- Upper plate of a delivery robot's wheeled base. Datum: its top face, over the middle of the drive axle; x right, y aft, z up, mm.
- Clamped by M8 bolts between 16 mm pillars and 35 mm posts at (±186, −103) and (±186, 168).
- Spring seats hang below at (±130, 55) on M6 screws; each pushes up 73 N at rest, 133 N at full travel.
- Rubber mounts with M4 studs: (±125, −50), (±152, 95).
- An electronics tray slides on from aft, under M4 shoulder pins at (±55, 6). Two M3 screws enter forward at x ±106, y 215, z −16. It needs air from below.
- Cable grommets for 28 mm holes: (±98, −62), (28, −58), (−60, −58). A lidar lead rises at (0, −120).
- Tyres, x 152 to 198, rise to z −2 near y 0.
- The outer shell's inside, at x ±209.7, can move in 2.5.
- Indoors; 1,000 a year.

Everything here bolts to one flat level, so a 3 mm steel plate, laser-cut and bent, does the job without press tools. Three millimetres gives the M4 threads four turns, so the mounts and pins need no nuts; one jig taps them all.

The sides stop at x ±207. That leaves 2.7 mm to the shell, which moves 2.5.

At full travel the tyres would touch the underside, so each flank is notched in to x 148, 4 mm clear of the tyre. A 180 × 160 mm window lets air up to the tray, and a notch in the front edge passes the lidar lead.

Two tabs, 24 mm wide, bend down at the rear and take the tray's screws. They face aft, where a screwdriver reaches them. The spring seats need only clearance holes, because the springs press them against the plate. Powder coating protects the steel.

The part in CadQuery (millimetres):

```python
"""Base deck. Here z = 0 is its underside, 3 mm below the brief's datum; x and y are the brief's."""

from math import asin, cos, degrees, radians, sin
import cadquery as cq

SIDES = (1, -1)
CLEAR = {3: 3.4, 3.5: 3.9, 4: 4.5, 5: 5.5, 6: 6.6, 8: 9}  # clearance holes by screw size
LENGTH, WIDTH = 510, 430
BOW_R, NOSE_R, TAIL_R = 330, 140, 70
SIDE_X, END_Y = WIDTH / 2, LENGTH / 2
BOW_Y, NOSE_X = BOW_R - END_Y, SIDE_X - NOSE_R
BOW_ANGLE = degrees(asin(NOSE_X / (BOW_R - NOSE_R)))
NOSE_Y = BOW_Y - (BOW_R - NOSE_R) * cos(radians(BOW_ANGLE))
TAIL_X, TAIL_Y = SIDE_X - TAIL_R, END_Y - TAIL_R
SHELL_SCREWS = [(s * x, y) for s in SIDES for x, y in ((125, -50), (152, 95))]
BASE_DECK_Z = 180
BASE_DECK_T = 3
PLATE_INSET = 8
BASE_DECK_TOP = BASE_DECK_Z + BASE_DECK_T
TRAY_NOSE = (38, -235)
SERVICE_TAB = (106, 24, 22, 16)
SERVICE_PINS = [(s * 55, 6) for s in SIDES]
GROMMET_D, BASE_GROMMETS = 28, [(98, -62), (-98, -62), (28, -58), (-60, -58)]
POST_D, POSTS = 42, [(s * 186, y) for y in (-103, 168) for s in SIDES]
TRACK = 350
ARM_X = 130
SPRING_Y = 55
BACK_Y = 215


def polar(x, y, r, angle):
    """The point at r and angle from (x, y)."""
    return (x + r * cos(radians(angle)), y + r * sin(radians(angle)))


def bores(points, d):
    """Round holes through the plate."""
    return cq.Workplane("XY").pushPoints(points).circle(d / 2).extrude(BASE_DECK_T)


def window(at, width, length, corner):
    """A cut-out through the plate."""
    return (
        cq.Workplane("XY")
        .center(*at)
        .rect(width, length)
        .extrude(BASE_DECK_T)
        .edges("|Z")
        .fillet(corner)
    )


def plan(inset=0):
    """The footprint, moved inward by inset."""
    side, end = SIDE_X - inset, END_Y - inset
    nose, tail = NOSE_R - inset, TAIL_R - inset
    nose_mid = polar(NOSE_X, NOSE_Y, nose, (BOW_ANGLE - 90) / 2)
    nose_end = polar(NOSE_X, NOSE_Y, nose, BOW_ANGLE - 90)
    tail_mid = polar(TAIL_X, TAIL_Y, tail, 45)
    return (
        cq.Workplane("XY")
        .moveTo(-TAIL_X, end)
        .lineTo(TAIL_X, end)
        .threePointArc(tail_mid, (side, TAIL_Y))
        .lineTo(side, NOSE_Y)
        .threePointArc(nose_mid, nose_end)
        .threePointArc((0, BOW_Y - BOW_R + inset), (-nose_end[0], nose_end[1]))
        .threePointArc((-nose_mid[0], nose_mid[1]), (-side, NOSE_Y))
        .lineTo(-side, TAIL_Y)
        .threePointArc((-tail_mid[0], tail_mid[1]), (-TAIL_X, end))
        .close()
    )


def flange(x, y, width, height, t):
    """A bend of radius t and its leg, folded down from the plate's rear edge at y; height: the leg's straight length plus t."""
    return (
        cq.Workplane("YZ", origin=(x, 0, 0))
        .moveTo(y, 0)
        .lineTo(y, t)
        .threePointArc(polar(y, -t, 2 * t, 45), (y + 2 * t, -t))
        .lineTo(y + 2 * t, -height)
        .lineTo(y + t, -height)
        .lineTo(y + t, -t)
        .threePointArc(polar(y, -t, t, 45), (y, 0))
        .close()
        .extrude(width / 2, both=True)
    )


SERVICE_SCREWS = [(s * SERVICE_TAB[0], BASE_DECK_TOP - SERVICE_TAB[3]) for s in SIDES]  # x, z

t, front, rear, (tab_x, tab_w, tab_h, _) = BASE_DECK_T, POSTS[0][1] - POST_D / 2 - 4, BACK_Y - 2 * BASE_DECK_T, SERVICE_TAB

part = plan(PLATE_INSET).extrude(t).intersect(
    cq.Workplane("XY", origin=(0, (front + rear) / 2, 0)).rect(WIDTH, rear - front).extrude(t)
)
part = part.cut(window((0, front), 2 * TRAY_NOSE[0], 40, 6))  # for the lidar's lead
part = part.cut(window((0, 105), 180, 160, 10))  # air for the service tray
for s in SIDES:
    part = part.cut(window((s * (TRACK / 2 + 23), -5), 100, 90, 6))  # over the tyre
part = (
    part.cut(bores(BASE_GROMMETS, GROMMET_D))
    .cut(bores(POSTS, CLEAR[8]))
    .cut(bores([(s * ARM_X, SPRING_Y) for s in SIDES], CLEAR[6]))
    .cut(bores(SHELL_SCREWS + SERVICE_PINS, 4))
)
for s in SIDES:
    part = part.union(flange(s * tab_x, rear, tab_w, tab_h - t, t))
part = part.cut(
    cq.Workplane("XZ", origin=(0, BACK_Y, 0))
    .pushPoints([(x, z - BASE_DECK_Z) for x, z in SERVICE_SCREWS])
    .circle(3 / 2)
    .extrude(t)
)

result = part
```
